This part joins an outside lever to the shaft of a limit switch and must carry 14 N·m either way. The installer takes it off to turn the lever in steps of 90°.

Datum is the shaft's shoulder, measured outwards. From there the shaft is a 9 mm square, 16.5 mm long; behind it the shaft is 12 mm round. A seal washer, 24 mm across, has its face at −2.8 mm and must not be clamped. The lever's flat back sits at +18.5 mm, with four M5 screws on 16 × 24 mm that reach 12 mm in. The lever's end is round, 20.5 mm radius, and covers the hub.

There should be no rattle on the square. Keep the mass low, because the lever springs back freely. Outdoors, −25 to +70 °C. Quantity: 20,000 a year.

Low mass and a shape full of bosses point to an A380 aluminium die casting. It is a drum 41 mm across and 21 mm deep, matching the lever's end. Pockets open towards the lever, which closes them, and leave a 2.5 mm outer wall round a 20 mm central boss.

Casting draft would spoil the drive, so the middle is cored undersize and a parallel 9 mm square is broached through. A wider recess 2.5 mm deep at the rear clears the round shaft; its floor seats on the shoulder and keeps the hub 0.3 mm off the seal washer.

An M8 screw from the side presses on one face of the square and takes out the play. A slide casts its hole, with an 8.8 × 3 mm counterbore for the screw's plain neck and about 12 mm left for thread. The four M5 threads are 13.5 mm deep in 10 mm bosses.

The part in CadQuery (millimetres):

```python
"""Hub, with z = 0 at its rear face and z towards the lever; the shaft's shoulder is at z = 2.5.

SQUARE_START and HUB_Z count from the front face of the switch's housing.
"""

import math
import cadquery as cq

SCREW_BOSS_D = 10
M5_THREAD = 13.5
SHAFT_D = 12
SQUARE_START = 13.5
SQUARE = 9
HUB_D, HUB_Z, HUB_L = 41, 11, 21
HUB_WALL = 2.5
HUB_BOSS_D = 20
CLAMP_Z = 7.5
SQUARE_R = 0.5
HUB_FLAT, CLAMP_FLAT = 20.1, 19.7  # flats for the gate and under the clamp screw's head
RUNOUT_D, RUNOUT_L = 8.8, 3  # clears the clamp screw's unthreaded neck, to DIN 7984
ROW_X = 16
ROW_Y = 12
SIDES = (1, -1)
LEVER_SCREWS = [(sx * ROW_X / 2, sy * ROW_Y) for sx in SIDES for sy in SIDES]


def slope(height, draft):
    return abs(height) * math.tan(math.radians(draft))


def peg(d, root, tip, draft):
    """A drafted boss or cored hole, d across at its root."""
    return cq.Workplane(
        obj=cq.Solid.makeCone(
            d / 2,
            d / 2 - slope(tip - root, draft),
            abs(tip - root),
            cq.Vector(0, 0, root),
            cq.Vector(0, 0, 1 if tip > root else -1),
        )
    )


def drafted(face, root, tip, draft, r):
    """Extrudes a face down from root to tip, narrowing by the draft; r rounds the tip."""
    solid = cq.Solid.extrudeLinear(face, cq.Vector(0, 0, root - tip), draft)
    return (
        cq.Workplane(obj=solid)
        .faces(">Z")
        .edges()
        .fillet(r)
        .rotate((0, 0, 0), (1, 0, 0), 180)
        .translate((0, 0, root))
    )


def tapped_hole(d, pitch, top, depth):
    """Blind, drilled two pitches past the thread."""
    r = (d - pitch) / 2
    bottom = top - depth - 2 * pitch
    return (
        cq.Workplane("XZ")
        .polyline(
            [
                (0, top),
                (d / 2, top),
                (d / 2, top - depth),
                (r, top - depth),
                (r, bottom),
                (0, bottom - slope(r, 20)),
            ]
        )
        .close()
        .revolve(360, (0, 0, 0), (0, 1, 0))
    )


def clamp_core():
    return (
        peg(15, HUB_D / 2, CLAMP_FLAT, 30)
        .union(peg(RUNOUT_D, CLAMP_FLAT, CLAMP_FLAT - RUNOUT_L, 2.6))
        .rotate((0, 0, 0), (0, 1, 0), -90)
        .translate((0, 0, CLAMP_Z))
    )


def hub_casting():
    pockets = (  # closed by the lever
        cq.Sketch()
        .circle(HUB_D / 2 - HUB_WALL)
        .circle(HUB_BOSS_D / 2, mode="s")
        .push(LEVER_SCREWS)
        .circle(SCREW_BOSS_D / 2, mode="s")
        .reset()
        .clean()
        .vertices()
        .fillet(1.6)
        .reset()
    )
    over_clamp, *others = sorted(pockets.faces().vals(), key=lambda f: f.Center().x)
    shoulder = SQUARE_START - HUB_Z

    hub = peg(HUB_D, HUB_L, 0, 1.1).faces("<Z").edges().fillet(1)
    beyond_flat = (
        cq.Workplane("XZ")
        .polyline(
            [
                (HUB_FLAT - slope(HUB_L, 1.1), 0),
                (HUB_D, 0),
                (HUB_D, HUB_L),
                (HUB_FLAT, HUB_L),
            ]
        )
        .close()
        .extrude(HUB_D, both=True)
    )
    hub = hub.cut(beyond_flat)
    for face in others:
        hub = hub.cut(drafted(face, HUB_L, HUB_WALL, 2.3, 0.8))
    hub = hub.cut(drafted(over_clamp, HUB_L, CLAMP_Z + 8, 3.8, 0.8))
    hub = hub.cut(peg(SHAFT_D + 1, 0, shoulder, 6))  # its floor sits on the shaft's shoulder
    for x, y in LEVER_SCREWS:
        hub = hub.cut(peg(5, 0, 3, 5.5).translate((x, y, 0)))
    for x, y in [(-14.2, 8), (-14.2, -8)]:  # cored beside the clamp screw
        hub = hub.cut(peg(4.6, 0, CLAMP_Z + 4.5, 2.9).translate((x, y, 0)))
    return hub.cut(clamp_core())


# the square carries the torque; the clamp screw takes out its play
square = cq.Workplane("XY").rect(SQUARE, SQUARE).extrude(HUB_L).edges("|Z").fillet(SQUARE_R)
hub = hub_casting().cut(square)
for x, y in LEVER_SCREWS:
    hub = hub.cut(tapped_hole(5, 0.8, HUB_L, M5_THREAD).translate((x, y, 0)))
# M8 for the clamp screw
hub = hub.cut(cq.Workplane("YZ").center(0, CLAMP_Z).circle(4).extrude(-HUB_D))

result = hub
```
